The rotor tube of a servo actuator needs a rear journal. All distances are from the tube's rear end.

Forward of it, the tube has an M25 x 1 thread 6 mm long, and from 8.5 mm on it is 26 mm in diameter. Rearward come:
- a slip washer, 20 mm across and 1.5 mm thick, bonded in with its front face at 8.8 mm; a rubber ring that swells to 18 mm strikes it at the end of the stroke
- a fixed wall round the shaft at 13.8 mm
- a ball bearing of 12 mm bore, from 14.8 to 22.8 mm
- a shaft seal with a 10 mm lip, from 26.3 to 33.3 mm
- an encoder hub of 8 mm bore, starting at 35.8 mm and held by a set screw at 38.3 mm.

Grease pumped in between bearing and seal must reach the inside of the tube. With the journal and its ball bearing on, the tube goes into the motor rear end first, through a stator of 31.4 mm bore. The shaft turns at 5,000 rpm, and runout at the encoder matters. Quantity: 1,500 a year.

Everything here is concentric, so it is one turned piece of 42CrMo4, a steel that can be hardened locally. The seal's lip would wear a soft shaft; its 10 mm track is induction-hardened and ground together with the bearing seat.

The front is a 30 mm cup that reaches 12 mm over the tube and passes the stator with 0.7 mm all round. Its thread pulls it on, and a 26.04 mm pilot centres it. The thread is set with high-strength thread locker for 180 °C: the servo reverses, and if the cup worked loose, the encoder would lose its angle to the rotor and the motor could move out of control. Behind the thread a smooth 20.2 mm well, 10.3 mm deep, takes the slip washer and gives the rubber ring room to swell. The cup's 3 mm floor ends at 13.3 mm, which leaves 0.5 mm to the fixed wall.

A 16 mm neck forms the bearing's shoulder. The tail is 7.97 mm, an easy fit in the encoder hub, and 12 mm long, so it passes well beyond the set screw.

A 2.5 mm cross hole between bearing and seal meets a 4 mm way along the axis, which takes the grease forward. Two 3 mm holes in the cup take a pin spanner.

The part in CadQuery (millimetres):

```python
"""Stub shaft. Z = 0 is the tube's rear end and +Z points forward, so distances rearward are negative."""

import cadquery as cq

STROKE = 152.4
OVERTRAVEL = 1.5  # at each end of the stroke, before a rubber ring (bumper) touches
TRAVEL = STROKE + 2 * OVERTRAVEL
CHAMFER = 0.5
EDGE_BREAK = 0.3
RELIEF_WIDTH = 2
THRUST_BORE = 25
REAR_BORE = 12
REAR_WIDTH = 8
LIP_SEAL_BORE = 10
BEARING_PRESS = 0.01
SCREW_THREAD_LENGTH, NECK_LENGTH, GEAR_WIDTH = 20, 1.5, 5
SCREW_HALF = SCREW_THREAD_LENGTH / 2 + NECK_LENGTH
ROLLER_HALF = SCREW_HALF + GEAR_WIDTH
CARRIER_WIDTH = 3
CARRIER_FLOAT = 0.15
GEAR_LENGTH = GEAR_WIDTH + CARRIER_WIDTH + 2 * CARRIER_FLOAT
STACK_HALF = SCREW_HALF + GEAR_LENGTH
WASHER_THICK = 1.5
BUMPER_THICK = 6
BUMPER_SQUEEZE = 2
SLIP_OD = 20
SLIP_THICK = 1.5
BUMPER_SEAT = STACK_HALF + WASHER_THICK
SET_HALF = BUMPER_SEAT + BUMPER_THICK
FACE_THICK = 11.2
CASE_LENGTH = 208.4
CASE_GAP = 0.4
FACE_FLOOR = -5
CASE_REAR_X = -FACE_THICK - CASE_GAP - CASE_LENGTH
HOME_X = FACE_FLOOR - SET_HALF - TRAVEL
TUBE_REAR_X = HOME_X - BUMPER_SQUEEZE - ROLLER_HALF
SLIP_X = HOME_X - SET_HALF - SLIP_THICK
OIL_WAY = 2.5
REAR_BEARING_Z = -9
CAVITY_FLOOR = -21
TUBE_OD = 26
CUP_OD, CUP_DEPTH, CUP_THREAD_TOP, CUP_PLAY, CUP_CHAMFER = 30, 12, 7.5, 0.04, 2
WELL_D, WELL_DEPTH, WELL_FLOOR = SLIP_OD + 0.2, TUBE_REAR_X - SLIP_X, 3  # the rubber ring works in this smooth well, clear of the thread
CUP_FLOOR = WELL_DEPTH + WELL_FLOOR
STUB_NECK_D, STUB_END_D, STUB_END_LENGTH, STUB_WAY = 16, 8, 12, 4
SPANNER_HOLE, SPANNER_HOLE_DEPTH = 3, 3
STUB_SHOULDER_Z = CASE_REAR_X + REAR_BEARING_Z + REAR_WIDTH - TUBE_REAR_X
ENCODER_X = CASE_REAR_X + CAVITY_FLOOR
ENCODER_GAP = 1
STUB_END_Z = ENCODER_X - ENCODER_GAP - TUBE_REAR_X
STUB_TIP_Z = STUB_END_Z - STUB_END_LENGTH
TAIL_PLAY = 0.03


def turned(*points):
    """A closed (radius, z) outline, revolved about Z."""
    return cq.Workplane("XZ").polyline(points).close().revolve(360, (0, 0, 0), (0, 1, 0))


def disc(diameter, z, width):
    """A plain round solid that starts at z."""
    return turned((0, z), (diameter / 2, z), (diameter / 2, z + width), (0, z + width))


def to_axis(profile):
    """The solid between a profile and the axis."""
    return turned((0, profile[0][1]), *profile, (0, profile[-1][1]))


STUB_SEAT_R, STUB_TRACK_Z = (REAR_BORE + BEARING_PRESS) / 2, STUB_SHOULDER_Z - REAR_WIDTH - 1
STUB_OUTSIDE = [(STUB_END_D / 2 - CHAMFER, STUB_TIP_Z), ((STUB_END_D - TAIL_PLAY) / 2, STUB_TIP_Z + CHAMFER), ((STUB_END_D - TAIL_PLAY) / 2, STUB_END_Z),
                (LIP_SEAL_BORE / 2 - CHAMFER, STUB_END_Z), (LIP_SEAL_BORE / 2, STUB_END_Z + 3 * CHAMFER), (LIP_SEAL_BORE / 2, STUB_TRACK_Z),
                (STUB_SEAT_R - EDGE_BREAK, STUB_TRACK_Z), (STUB_SEAT_R, STUB_TRACK_Z + 1), (STUB_SEAT_R, STUB_SHOULDER_Z), (STUB_NECK_D / 2, STUB_SHOULDER_Z),
                (STUB_NECK_D / 2, -CUP_FLOOR), (CUP_OD / 2 - CUP_CHAMFER, -CUP_FLOOR), (CUP_OD / 2, CUP_CHAMFER - CUP_FLOOR)]
CUP_OUTSIDE = [(CUP_OD / 2 - CHAMFER, CUP_DEPTH), (CUP_OD / 2, CUP_DEPTH - CHAMFER)]
CUP_PILOT = [(TUBE_OD / 2 + CHAMFER, CUP_DEPTH), ((TUBE_OD + CUP_PLAY) / 2, CUP_DEPTH - CHAMFER), ((TUBE_OD + CUP_PLAY) / 2, CUP_THREAD_TOP)]
CUP_WELL = [(WELL_D / 2 + EDGE_BREAK, 0), (WELL_D / 2, -EDGE_BREAK), (WELL_D / 2, -WELL_DEPTH)]
CROSS_WAY_Z = STUB_TRACK_Z - 1.5
STUB_WAY_END_Z = CROSS_WAY_Z - OIL_WAY / 2 - EDGE_BREAK

stub = (
    to_axis(STUB_OUTSIDE + CUP_OUTSIDE[::-1])
    .cut(to_axis(CUP_PILOT))
    .cut(disc(THRUST_BORE, 0, CUP_DEPTH))
    .cut(disc(THRUST_BORE + CHAMFER, 0, RELIEF_WIDTH))
    .cut(to_axis(CUP_WELL))
)

# the grease's way into the tube, and the cross hole that feeds it; the tube also breathes through them
cross_way = cq.Workplane("XZ", origin=(0, 0, CROSS_WAY_Z)).circle(OIL_WAY / 2).extrude(LIP_SEAL_BORE, both=True)
stub = stub.cut(disc(STUB_WAY, 0, STUB_WAY_END_Z)).cut(cross_way)

# two holes for a pin spanner
spanner_hole = (
    cq.Workplane("XZ", origin=(0, CUP_OD / 2, -CUP_FLOOR / 2))
    .circle(SPANNER_HOLE / 2)
    .extrude(SPANNER_HOLE_DEPTH)
)
stub = stub.cut(spanner_hole).cut(spanner_hole.mirror("XZ"))

result = stub
```
